Design the carrier for a survey drone's four flight packs. Each pack is 65 × 190 × 76 mm and weighs 2 kg. They stand side by side across x at a pitch of 66, centred on the datum, on a 4 mm foam pad that you needn't design.

Below are four M3 threaded standoffs at x = ±66, y = ±75. They are 8 mm long and clinched into the 1.5 mm deck, so they stand 6.5 mm above it. A 20 mm strap goes round each pack lengthwise and under the carrier. The straps hold the packs down and endwise; the carrier must keep the row from sliding out along x.

A hard landing at 3 g presses with about 240 N. Renters change packs many times a day. Stay within 290 × 210 mm in plan, and keep the mass low, since every gram flies. We build 100 aircraft a year.

A flat sheet with two turned-up edges does this job, and at 100 a year laser and brake need no tool of their own. The sheet is 2 mm 5052-H32, which takes a bend with a 2 mm inside radius.

The row of packs measures 3 × 66 + 65 = 263 mm. The lips stand 268 apart inside, which leaves 2.5 mm at each end for quick loading. They are 14 mm high. Sheet and foam take up 6 of that, so 8 mm still stands against the outer packs, and the lips stiffen those two edges too.

A 44 × 156 mm window under each pack saves mass. Between the windows stay webs 22 mm wide, and the four 3.4 mm screw holes sit in the middle of two of them. The bottom is 192 mm long, just more than the packs, so the straps wrap closely round its ends and pass through the 6.5 mm gap underneath.

The model, in CadQuery:

```python
"""Tray."""

import cadquery as cq

CLEAR = {2.5: 2.9, 3: 3.4, 4: 4.5}  # clearance holes
PACK_PITCH = 66
TRAY, TRAY_T, TRAY_LIP, TRAY_SCREWS = (272, 192), 2, 14, (2 * PACK_PITCH, 150)


def tray_windows():
    """A window under each pack, long enough for its two lips."""
    return (
        cq.Workplane("XY")
        .rarray(PACK_PITCH, 1, 4, 1)
        .rect(44, TRAY[1] - 36)
        .extrude(TRAY_LIP)
        .edges("|Z")
        .fillet(10)
    )


t = TRAY_T
inside = (
    cq.Workplane("XY", origin=(0, 0, t))
    .rect(TRAY[0] - 2 * t, TRAY[1])
    .extrude(TRAY_LIP - t)
    .edges("|Y and <Z")
    .fillet(t)
)
tray = (
    cq.Workplane("XY")
    .rect(*TRAY)
    .extrude(TRAY_LIP)
    .edges("|Y and <Z")
    .fillet(2 * t)
    .cut(inside)
    .cut(tray_windows())
    .faces("<Z")
    .workplane(origin=(0, 0, 0))
    .rect(*TRAY_SCREWS, forConstruction=True)
    .vertices()
    .hole(CLEAR[3])
)

result = tray
```
